Design a reflow oven's upper housing, which holds 0.5 kg of electronics. In mm, x is from the middle, y from the case front, z from the bench. Stay below z 200.

It stands on 7 mm side ledges of the 310 mm wide base, at z 75 behind y 48. The rear panel (y 254) has screw holes at z 170.5, x 0 and ±120, and at x ±148.5, z 92 and 151. M3 nuts face forward at x ±140, y 23.5, z 66. A 200 °C liner starts at y 19.5.

A sloping face takes a film 69 high: display 71 x 40 at x 85, 51.5 up the slope; five 14 mm keys, 20.5 apart about x 83.5, 19 up; 10 mm lamps at x 19.5, 31.5 and 59.5 up. A 40 mm fan blows in through the right wall at y 55.5, z 124.

We make 3,000 yearly, without large dies.

Without large dies, I make the housing from one laser-cut blank of 1 mm DC01, folded on the brake. Top, control face, brow, soffit and both sides are one piece, and its lips stiffen it without a frame. The two front corners are welded and ground before powder coating.

The control face is 85 mm long at 53°, which takes the 69 mm film with a margin above and below. Its openings are larger than the display by 0.5 mm a side and than the keys by 0.25 mm.

Side lips 7 mm wide lie on the base's ledges. Rear lips of 11 mm carry seven clinch nuts for the rear panel's screws, and two front tabs reach down to the nuts at z 66. Between the tabs the soffit stops at y 18, which keeps its paint 1.5 mm off the hot liner.

Ring slots let the fan's air in. It leaves through 16 slots of 32 x 3.5 mm in the left wall: about 1,750 mm², more than the 1,260 mm² of a full 40 mm circle, so they don't throttle the fan. The ring slots do: only about 420 mm² of them lies clear of the fan's hub, against the 750 mm² between its hub and rim, so it gives less than its free flow.

The model, in FreeCAD:

```python
"""Cover."""

import math
import FreeCAD as App
import Part
from FreeCAD import Vector

UP = Vector(0, 0, 1)
RIGHT = Vector(1, 0, 0)
SIDES = (-1, 1)
STEEL = 1.0
BEND = 2 * STEEL  # outer radius
RELIEF = 0.6  # beside a bend that ends within an edge
CORNER_GAP = 0.2  # of folded corners; the cover's two front ones are then TIG-welded and ground, and are drawn open
CLEAR = {2: 2.4, 2.5: 2.9, 3: 3.4, 3.5: 4, 4: 4.5}
SEAM_HOLE = 4
CLINCH = {3: (4.2, 6.3, 1.5), 4: (5.4, 7.9, 2)}  # shank, body, height
WIDTH, DEPTH = 310, 255
HALF = WIDTH / 2
SEAM_Z = 75
BROW_Z = 109
TOP_Z = 177
BROW_Y, CROWN_Y = -4, 47
CEILING_Z = TOP_Z - STEEL
BACK_Y = DEPTH - STEEL
LIP, SEAM_LIP, LIP_Y, SCREW_INSET = 11, 7, 48, 6.5
CHEEK_Y = 23.5
SOFFIT_Y = 18  # the painted soffit ends short of the hot liner
TAB_X, TAB_W, TAB_Z, TAB_END_Z = 140, 10, 66, 61  # the cover's front tabs
VENT_W, VENT_H, VENT_PITCH, VENT_Y, VENT_Z = 3.5, 32, 9, 225, 135
VENTS = 16
REAR_SCREW_X = (-120, 0, 120)
HIGH_SCREWS = [(x, TOP_Z - SCREW_INSET) for x in REAR_SCREW_X] + [(s * (HALF - SCREW_INSET), z) for s in SIDES for z in (92, 151)]
SLOPE = Vector(0, CROWN_Y - BROW_Y, TOP_Z - BROW_Z)
SLOPE_ANGLE = math.degrees(math.atan2(SLOPE.z, SLOPE.y))
PANEL = App.Placement(Vector(0, BROW_Y, BROW_Z), App.Rotation(RIGHT, SLOPE_ANGLE))
SCREEN_X, SCREEN_V, SCREEN_W, SCREEN_H = 85, 51.5, 71, 40
SCREEN_PLAY = 0.5
LAMPS = [(19.5, 59.5), (19.5, 31.5)]
LAMP_HOLE = 10.2
KEY_W, KEY_PITCH, KEY_X, KEY_V, KEY_PLAY = 14, 20.5, 83.5, 19, 0.25
KEYS = [(KEY_X + k * KEY_PITCH, KEY_V) for k in range(-2, 3)]
SMALL_FAN = dict(side=40, depth=10, pitch=32, hole=2.8, flange=5, bore=37.4, hub=21, strut=2)
SMALL_FAN_Y = 55.5
SMALL_FAN_Z = 124
SMALL_FAN_HOLES = [(SMALL_FAN_Y + sy * SMALL_FAN["pitch"] / 2, SMALL_FAN_Z + sz * SMALL_FAN["pitch"] / 2) for sy in SIDES for sz in SIDES]
SMALL_GUARD = dict(radii=(9, 16), slot=4.5, spoke=4, spokes=4)


def polygon(corners):
    """Face with sharp corners."""
    points = [Vector(*c) for c in corners]
    return Part.Face(Part.makePolygon(points + points[:1]))


def rounded(points, radii):
    """Face with a radius at each corner; 0 leaves it sharp."""
    corners = []
    for k, (p, r) in enumerate(zip(points, radii)):
        if not r:
            corners.append((p, p, p))
            continue
        a = (points[k - 1] - p).normalize()
        b = (points[(k + 1) % len(points)] - p).normalize()
        half = a.getAngle(b) / 2
        reach = r / math.tan(half)
        middle = p + (a + b).normalize() * (r / math.sin(half) - r)
        corners.append((p + a * reach, middle, p + b * reach))
    edges = []
    for k, (start, middle, end) in enumerate(corners):
        edges.append(Part.LineSegment(corners[k - 1][2], start).toShape())
        if radii[k]:
            edges.append(Part.Arc(start, middle, end).toShape())
    return Part.Face(Part.Wire(edges))


def rounded_rectangle(x, y, width, height, radius):
    """Rectangle around x, y with rounded corners."""
    corners = [Vector(x + sx * width / 2, y + sy * height / 2) for sx, sy in ((-1, -1), (1, -1), (1, 1), (-1, 1))]
    return rounded(corners, [radius] * 4)


def folded(corners, t):
    """Section of a sheet that runs along the corners and lies to their left."""
    line = [Vector(*c) for c in corners]
    ways = [(b - a).normalize() for a, b in zip(line, line[1:])]
    lefts = [Vector(-w.y, w.x) for w in ways]
    other = [p + (a + b) * (t / (1 + a.dot(b))) for p, a, b in zip(line, lefts[:1] + lefts, lefts + lefts[-1:])]
    line_radii, other_radii = [0] * len(line), [0] * len(line)
    for k in range(1, len(line) - 1):
        left_turn = ways[k - 1].cross(ways[k]).z > 0
        line_radii[k], other_radii[k] = (2 * t, t) if left_turn else (t, 2 * t)
    return rounded(line + other[::-1], line_radii + other_radii[::-1])


def guard_slots(radii, slot, spoke, spokes):
    """Ring slots between spokes."""
    rings = [Part.makeCylinder(r + slot / 2, STEEL).cut(Part.makeCylinder(r - slot / 2, STEEL)) for r in radii]
    bar = Part.makeBox(2 * max(radii), spoke, STEEL, Vector(0, -spoke / 2, 0))
    bars = [bar.rotated(Vector(), UP, k * 360 / spokes) for k in range(spokes)]
    return [ring.cut(bars).rotated(Vector(), UP, 180 / spokes) for ring in rings]


def upright(x):
    """The upright plane at x, with y and z as in the product; its normal points to the right."""
    return App.Placement(Vector(x, 0, 0), App.Rotation(Vector(1, 1, 1), 120))


def across(y):
    """The upright plane at y, with x and z as in the product; its normal points to the front."""
    return App.Placement(Vector(0, y, 0), App.Rotation(RIGHT, 90))


def placed(shapes, plane):
    """The shapes, moved from the XY plane to another one."""
    return [s.transformed(plane.toMatrix()) for s in shapes]


def seam_reliefs():
    """Bend reliefs in both side walls, where the lips along the seam begin."""
    height = 2 * (BEND + RELIEF)
    return [Part.makeBox(2 * BEND, RELIEF, height, Vector(s * HALF - BEND, LIP_Y - RELIEF, SEAM_Z - height / 2)) for s in SIDES]


crown, brow, chin = Vector(CROWN_Y, TOP_Z), Vector(BROW_Y, BROW_Z), Vector(0, SEAM_Z)
down = (brow - crown).normalize()
tab_y, inset = CHEEK_Y - STEEL, STEEL + CORNER_GAP

# rear lip, top, control face, brow, soffit and tabs
spine = [(BACK_Y, TOP_Z - LIP), (BACK_Y, TOP_Z), crown, brow, chin, (tab_y, SEAM_Z), (tab_y, TAB_END_Z)]
cover = placed([folded(spine, STEEL).extrude(UP * WIDTH)], upright(-HALF))[0]
# room for the side walls
behind = Part.makeBox(DEPTH, 2 * DEPTH, BEND, Vector(0, -DEPTH, 0))
behind = behind.rotated(Vector(), UP, SLOPE_ANGLE).translated(crown + down * inset)
below = Part.makeBox(CHEEK_Y, 2 * LIP, BEND, Vector(BEND, TAB_END_Z, 0))
for x in (-HALF, HALF - BEND):
    cover = cover.cut(placed([behind, below], upright(x)))
# the soffit's edge, between and beside the tabs
tab_height = SEAM_Z + STEEL - TAB_END_Z
tab_in, tab_out = TAB_X - TAB_W / 2, TAB_X + TAB_W / 2
edge_y = CHEEK_Y - BEND - STEEL / 2
cover = cover.cut([
    Part.makeBox(2 * tab_in, 2 * (CHEEK_Y - SOFFIT_Y), tab_height, Vector(-tab_in, SOFFIT_Y, TAB_END_Z)),
    Part.makeBox(HALF - tab_out, 2 * BEND + STEEL, tab_height, Vector(-HALF, edge_y, TAB_END_Z)),
    Part.makeBox(HALF - tab_out, 2 * BEND + STEEL, tab_height, Vector(tab_out, edge_y, TAB_END_Z)),
])

# side walls with their lips; their front edges lie behind the control face
arch = [(HALF - SEAM_LIP, SEAM_Z), (HALF, SEAM_Z), (HALF, TOP_Z), (-HALF, TOP_Z), (-HALF, SEAM_Z), (SEAM_LIP - HALF, SEAM_Z)]
walls = placed([folded(arch, STEEL).extrude(UP * (BACK_Y - BEND - LIP_Y))], across(BACK_Y - BEND))
front = polygon([(DEPTH, TOP_Z), crown, brow, chin, (DEPTH, SEAM_Z)]).makeOffset2D(-inset, 2).extrude(UP * STEEL)
front = front.fuse(Part.makeBox(LIP_Y, LIP, STEEL, Vector(BEND + STEEL, SEAM_Z, 0)))
limits = polygon([(LIP_Y, SEAM_Z), (LIP_Y, TOP_Z - BEND), (BROW_Y, TOP_Z - LIP_Y), (BROW_Y, SEAM_Z + LIP), (BEND + STEEL, SEAM_Z)])
front = front.common(limits.extrude(UP * STEEL)).removeSplitter()
for x in (-HALF, HALF - STEEL):
    walls += placed([front], upright(x))
flange_z = SEAM_Z + BEND + STEEL
flanges = [
    folded([(HALF, BACK_Y - LIP), (HALF, BACK_Y), (HALF - LIP, BACK_Y)], STEEL),
    folded([(LIP - HALF, BACK_Y), (-HALF, BACK_Y), (-HALF, BACK_Y - LIP)], STEEL),
]
walls += [f.extrude(UP * (CEILING_Z - LIP - flange_z)).translated(UP * flange_z) for f in flanges]
cover = cover.fuse(walls).removeSplitter()

# screen, keys and lamps
openings = [rounded_rectangle(SCREEN_X, SCREEN_V, SCREEN_W + 2 * SCREEN_PLAY, SCREEN_H + 2 * SCREEN_PLAY, STEEL)]
openings += [rounded_rectangle(x, v, KEY_W + 2 * KEY_PLAY, KEY_W + 2 * KEY_PLAY, 2 * KEY_PLAY) for x, v in KEYS]
openings = [face.extrude(UP * -STEEL) for face in openings]
openings += [Part.makeCylinder(LAMP_HOLE / 2, STEEL, Vector(x, v, -STEEL)) for x, v in LAMPS]
cover = cover.cut(placed(openings, PANEL))

# fan guard and its screws
fan = [s.translated(Vector(SMALL_FAN_Y, SMALL_FAN_Z, 0)) for s in guard_slots(**SMALL_GUARD)]
fan += [Part.makeCylinder(CLEAR[3.5] / 2, STEEL, Vector(y, z, 0)) for y, z in SMALL_FAN_HOLES]
cover = cover.cut(placed(fan, upright(HALF - STEEL)))

# vents
r, h = VENT_W / 2, (VENT_H - VENT_W) / 2
vent = Part.Face(Part.Wire([
    Part.LineSegment(Vector(r, -h), Vector(r, h)).toShape(),
    Part.Arc(Vector(r, h), Vector(0, h + r), Vector(-r, h)).toShape(),
    Part.LineSegment(Vector(-r, h), Vector(-r, -h)).toShape(),
    Part.Arc(Vector(-r, -h), Vector(0, -h - r), Vector(r, -h)).toShape(),
])).extrude(UP * STEEL)
vents = [vent.translated(Vector(VENT_Y - k * VENT_PITCH, VENT_Z, 0)) for k in range(VENTS)]
cover = cover.cut(placed(vents, upright(-HALF)))

# holes for the clinch nuts at the rear and for the screws in the tabs
rear_holes = [Part.makeCylinder(CLINCH[3][0] / 2, STEEL, Vector(x, z, 0)) for x, z in HIGH_SCREWS]
cover = cover.cut(placed(rear_holes, across(BACK_Y)))
tab_holes = [Part.makeCylinder(SEAM_HOLE / 2, STEEL, Vector(s * TAB_X, TAB_Z, 0)) for s in SIDES]
cover = cover.cut(placed(tab_holes, across(CHEEK_Y)))
cover = cover.cut(seam_reliefs())

result = cover.removeSplitter()
Part.show(result)
```
